Rear body of a servo motor: it covers the brake and carries the encoder. Depths run rearward from its front seam.

It centres on a 70.48 mm spigot that reaches 2 mm past the seam. Four M3x35 cap screws at (20.5, 34.7) mm from the axis, and each quarter turn from there, reach 5.1 mm in front of the seam. The bearing plate there has the heads of its own screws in notches at (-20.5, 34.7) and each quarter turn; they are open to the rear, and this body's front face has to close them. The brake inside is 56 across and ends at 29.6 with its connector; its leads need 64 diameter, and an earth screw needs 68 in the first 3 mm. A 6 mm shaft passes out through a 12 x 2 dust seal.

The encoder board's front face lies at 37.5, on a 38.6 circle: M3 screws at 145 and 325 degrees, 2.5 mm dowels at 35 and 215. The encoder cover stands on the rear face at 34.5, with M3x8 screws on a 62 circle at 45 degrees and each quarter turn, and a 50.8 bore to centre. M6 bolts on a 94 circle need a driver past all this, inside an 80 square. It has to be earthed through its screws. IP54, 10,000 a year.

So many bosses and seats at this volume call for a die casting, in A380. It is painted, then turned and drilled only where something fits.

The corners of the 80 mm square are scooped out for the M6 bolts. Four of the eight shoulders beside them hold flutes for the long screws, and the other four are cored from the rear to keep the walls even. The mouth is bored to 70.5 H7 for the spigot.

A 3 mm end wall starts at 31.5, clear of the brake's connector. The dust seal presses in from the inside against a 1 mm lip, so brake dust stays on its own side. Four posts, 3 mm high, are faced together and carry the board at 37.5. Dowel holes of 2.48 mm hold the dowels by their press. A ring 50.2 across centres the cover, and bosses inside the wall give its screws depth.

Under each long screw's head a 6 mm spot face cuts through the paint, which makes the earth contact.

CAD program (FreeCAD, mm):

```python
"""Brake housing."""

import math
import FreeCAD as App
import Part
from FreeCAD import Vector

FLANGE = 80
SHOULDER = 24.8
SHOULDER_R = 4.4
SCOOP_LEAN = 14
SCOOP_R = 6.6
BODY_DRAFT = 0.6
STOCK = 0.4  # on faces that are turned
CASE_L = 34.5
CASE_INSET = 0.1
TIE_AT = (20.5, 34.7)
NOTCH_R = 3.2
NOTCH_DEPTH = 3.1
NOTCH_FLARE = 22
REGISTER_D = 70.5
SPIGOT_H = 2.5
WEB_T = 3
M3 = 3
M3_CLEAR = 3.4
SPOT_D = 6
CASE_SPOT = 1.5
FLUTE_WALL, FLUTE_FLANK, FLUTE_SIDE, FLUTE_DRAFT = 2.8, 13.5, 8.5, 1.3  # the shoulders are cored out
SHOULDER_CORE_D, SHOULDER_CORE_DEPTH = 6.4, 26.5
DUST_SEAL = (6, 12, 2)
WALL_HOLE_D = 9.6
BOARD_POST_D, BOARD_POST_H, BOARD_CIRCLE, BOARD_ANGLES = 8.5, 3, 38.6, (145, 325)
POST_OFFSET = 0.8  # each post stands outside its hole, and runs into the cover's pilot
DOWEL_D = 2.5
DOWEL_POST_D = 7.5
DOWEL_ANGLES = (35, 215)
DOWEL_HOLE = DOWEL_D - 0.02  # reamed under size: only the press keeps the dowels in
COVER_CIRCLE = 62
COVER_PILOT_D, COVER_PILOT_H = (46, 50.2), 2.3
COVER_THREAD, COVER_DRILL = 5.3, 6.3


def tan(degrees):
    return math.tan(math.radians(degrees))


def polar(radius, degrees):
    return radius * math.cos(math.radians(degrees)), radius * math.sin(math.radians(degrees))


def swung(point, degrees):
    c, s = polar(1, degrees)
    return point[0] * c - point[1] * s, point[0] * s + point[1] * c


QUARTERS = (0, 90, 180, 270)
PLATE_SCREWS = [swung((-TIE_AT[0], TIE_AT[1]), a) for a in QUARTERS]
CASE_SCREWS = [swung(TIE_AT, a) for a in QUARTERS]
COVER_SCREWS = [polar(COVER_CIRCLE / 2, 45 + a) for a in QUARTERS]
BOARD_SCREWS = [polar(BOARD_CIRCLE / 2, a) for a in BOARD_ANGLES]
DOWELS = [polar(BOARD_CIRCLE / 2, a) for a in DOWEL_ANGLES]


def bends(points, z=0, inset=0):
    """The corners of a counterclockwise polygon drawn in by inset, as (start, middle, end, centre, turn); turn is 0 at a sharp one."""
    ring = [Vector(p[0], p[1], z) for p in points]
    found = []
    for i, p in enumerate(points):
        u = (ring[i] - ring[i - 1]).normalize()
        v = (ring[(i + 1) % len(ring)] - ring[i]).normalize()
        turn = math.atan2(u.cross(v).z, u.dot(v))
        corner = ring[i] + (v - u) * (inset / math.sin(turn))
        if len(p) > 2:
            r = p[2] - math.copysign(1, turn) * inset
            reach = r * math.tan(abs(turn) / 2)
            centre = corner + (v - u) * (r / abs(math.sin(turn)))
            middle = centre - (v - u).normalize() * r
            found.append((corner - u * reach, middle, corner + v * reach, centre, turn))
        else:
            found.append((corner, corner, corner, corner, 0))
    return found


def outline(points, z=0, inset=0):
    """A polygon; a third number rounds that corner."""
    corners = bends(points, z, inset)
    edges = []
    for i, (start, middle, end, centre, turn) in enumerate(corners):
        if turn:
            edges.append(Part.Arc(start, middle, end).toShape())
        edges.append(Part.LineSegment(end, corners[(i + 1) % len(corners)][0]).toShape())
    return Part.Face(Part.Wire(edges))


def turned(*points):
    """A round piece, from half its section as (radius, z)."""
    section = outline(points).rotated(Vector(0, 0, 0), Vector(1, 0, 0), 90)
    return section.revolve(Vector(0, 0, 0), Vector(0, 0, 1), 360)


def cylinders(places, d, z, amount):
    """Cylinders along z; a negative amount goes down."""
    return [Part.makeCylinder(d / 2, abs(amount), Vector(x, y, z), Vector(0, 0, amount)) for x, y in places]


def cones(places, d, z, amount, angle, end_r=0):
    """Round pieces along z, narrowing by angle. end_r rounds the far end."""
    pieces = []
    for x, y in places:
        piece = Part.makeCone(d / 2, d / 2 - abs(amount) * tan(angle), abs(amount), Vector(x, y, z), Vector(0, 0, amount))
        if end_r:
            piece = piece.makeFillet(end_r, [e for e in piece.Edges if abs(e.CenterOfMass.z - z - amount) < 0.01])
        pieces.append(piece)
    return pieces


def drafted(points, z, amount, angle, end_r=0):
    """A level outline extruded up, narrowing by angle; a negative angle widens it.
    end_r rounds the far end of an outline that has no sharp corners."""
    lean = math.radians(angle)
    inset = (amount - end_r) * math.tan(lean) + end_r / math.cos(lean)

    def rounding(a):
        return bends(points, z + amount - end_r + end_r * math.sin(a), inset - end_r * math.cos(a))

    if not end_r:
        inset = amount * math.tan(lean)
    near = bends(points, z)
    foot, middle, far = rounding(lean), rounding((lean + math.pi / 2) / 2), rounding(math.pi / 2)
    faces = [outline(points, z), outline(points, z + amount, inset)]
    for i, (start, _, end, centre, turn) in enumerate(near):
        following = (i + 1) % len(near)
        if turn:
            sides = [Part.makeLine(start, foot[i][0])]
            if end_r:
                sides.append(Part.Arc(foot[i][0], middle[i][0], far[i][0]).toShape())
            for side in sides:
                faces.append(side.revolve(centre, Vector(0, 0, math.copysign(1, turn)), math.degrees(abs(turn))))
        faces.append(Part.Face(Part.makePolygon([end, near[following][0], foot[following][0], foot[i][2], end])))
        if end_r:
            faces.append(Part.Arc(foot[i][2], middle[i][2], far[i][2]).toShape().extrude(near[following][0] - end))
    return Part.Solid(Part.Shell(faces))


def body_corners(inset):
    """The corners of the body's section, drawn in by inset."""
    half = FLANGE / 2 - inset
    c, s = polar(1, SCOOP_LEAN)
    wall = SHOULDER * c + FLANGE / 2 * s - inset
    shoulder, scoop = (wall - half * s) / c, wall / (c + s)
    quarter = [(half, shoulder, SHOULDER_R - inset), (scoop, scoop, SCOOP_R + inset), (shoulder, half, SHOULDER_R - inset)]
    return [(*swung(p, a), p[2]) for a in QUARTERS for p in quarter]


def in_shoulders(piece):
    """A piece in every other shoulder."""
    return [piece.rotated(Vector(0, 0, 0), Vector(0, 0, 1), a) for a in QUARTERS]


def notch_corners():
    """A notch for a screw head, open toward its shoulder."""
    half = (90 - NOTCH_FLARE) / 2
    back = polar(-NOTCH_R / math.sin(math.radians(half)), NOTCH_FLARE + half)
    tip = (TIE_AT[0] + back[0], TIE_AT[1] + back[1])
    flank = polar(18, NOTCH_FLARE)
    return [(*tip, NOTCH_R), (tip[0] + flank[0], tip[1] + flank[1]), (tip[0] + flank[0], tip[1] + 18), (tip[0], tip[1] + 18)]


def flute_corners():
    """A flute in a shoulder, open toward the bore."""
    half, shoulder = body_corners(FLUTE_WALL)[0][:2]
    low, inside = half - FLUTE_SIDE, half - FLUTE_SIDE - 4
    side = shoulder + FLUTE_SIDE * tan(SCOOP_LEAN)
    return [(side - 4, inside, 2), (side, low, 1.5), (shoulder, half, 2), (FLUTE_FLANK, half, 2.5), (FLUTE_FLANK - 1.5, inside, 2)]


CASE_WALL = CASE_L - WEB_T
CASE_BOSS_H = 5


def brake_housing_casting():
    mouth, seal, seal_end = REGISTER_D / 2 - STOCK, DUST_SEAL[1] / 2 - STOCK, CASE_WALL + DUST_SEAL[2] - STOCK
    inner, outer = (d / 2 for d in COVER_PILOT_D)
    casting = drafted(body_corners(CASE_INSET), -STOCK, CASE_L + STOCK, BODY_DRAFT)
    for notch in in_shoulders(drafted(notch_corners(), CASE_L - NOTCH_DEPTH, NOTCH_DEPTH + 1, -3)):
        casting = casting.cut(notch)
    casting = casting.cut(turned((0, -STOCK), (mouth + 0.1, -STOCK), (mouth - 0.85, CASE_WALL, 1.5), (seal + 0.1, CASE_WALL),
                                 (seal - 0.05, seal_end), (WALL_HOLE_D / 2, seal_end), (WALL_HOLE_D / 2 + 0.15, CASE_L), (0, CASE_L)))
    # the long screws run through flutes; the other shoulders, which close the plate's notches, are cored from the rear
    for flute in in_shoulders(drafted(flute_corners(), -STOCK, STOCK + CASE_WALL - NOTCH_DEPTH - CASE_SPOT, FLUTE_DRAFT, 0.6)):
        casting = casting.cut(flute)
    casting = casting.cut(cones(PLATE_SCREWS, SHOULDER_CORE_D, CASE_L, -SHOULDER_CORE_DEPTH, 1.2, 2))
    # inside bosses for the cover's screws; outside, the cover's pilot and four posts for the encoder board
    bosses = [polar(COVER_CIRCLE / 2 + 0.8, 45 + a) for a in QUARTERS]
    casting = casting.fuse(cones(bosses, 9, CASE_WALL + 0.5, -CASE_BOSS_H - 0.5, 6)).removeSplitter()
    casting = casting.cut(cones(COVER_SCREWS, M3 - 0.5, CASE_L, 0.8 - COVER_DRILL, 2.5))
    casting = casting.fuse(turned((inner - 0.1, CASE_L), (outer, CASE_L), (outer - 0.15, CASE_L + COVER_PILOT_H),
                                  (inner + 0.05, CASE_L + COVER_PILOT_H))).removeSplitter()
    for angles, post in ((BOARD_ANGLES, BOARD_POST_D), (DOWEL_ANGLES, DOWEL_POST_D)):
        places = [polar(BOARD_CIRCLE / 2 + POST_OFFSET, a) for a in angles]
        casting = casting.fuse(cones(places, post, CASE_L, BOARD_POST_H + STOCK, 5)).removeSplitter()
    return casting


register = REGISTER_D / 2
housing = brake_housing_casting()
housing = housing.cut(turned((0, -1), (FLANGE, -1), (FLANGE, 0), (register + 0.3, 0), (register, 0.3), (register, SPIGOT_H + 0.5), (0, SPIGOT_H + 0.5)))
# the dust seal's seat, and the tops of the posts
seal = DUST_SEAL[1] / 2
housing = housing.cut(turned((0, CASE_WALL), (seal + 0.3, CASE_WALL), (seal, CASE_WALL + 0.3), (seal, CASE_WALL + DUST_SEAL[2]), (0, CASE_WALL + DUST_SEAL[2])))
housing = housing.cut(cylinders([(0, 0)], COVER_CIRCLE, CASE_L + BOARD_POST_H, 1))
housing = housing.cut(cylinders(DOWELS, DOWEL_HOLE, CASE_WALL, WEB_T + BOARD_POST_H))
housing = housing.cut(cylinders(CASE_SCREWS, M3_CLEAR, 0, CASE_L))
housing = housing.cut(cylinders(CASE_SCREWS, SPOT_D, CASE_L - NOTCH_DEPTH, -CASE_SPOT))
housing = housing.cut(cylinders(COVER_SCREWS, M3, CASE_L, -COVER_THREAD))
housing = housing.cut(cylinders(COVER_SCREWS, M3 - 0.5, CASE_L, -COVER_DRILL))
housing = housing.cut(cylinders(BOARD_SCREWS, M3, CASE_WALL, WEB_T + BOARD_POST_H))

result = housing.removeSplitter()
Part.show(result)
```
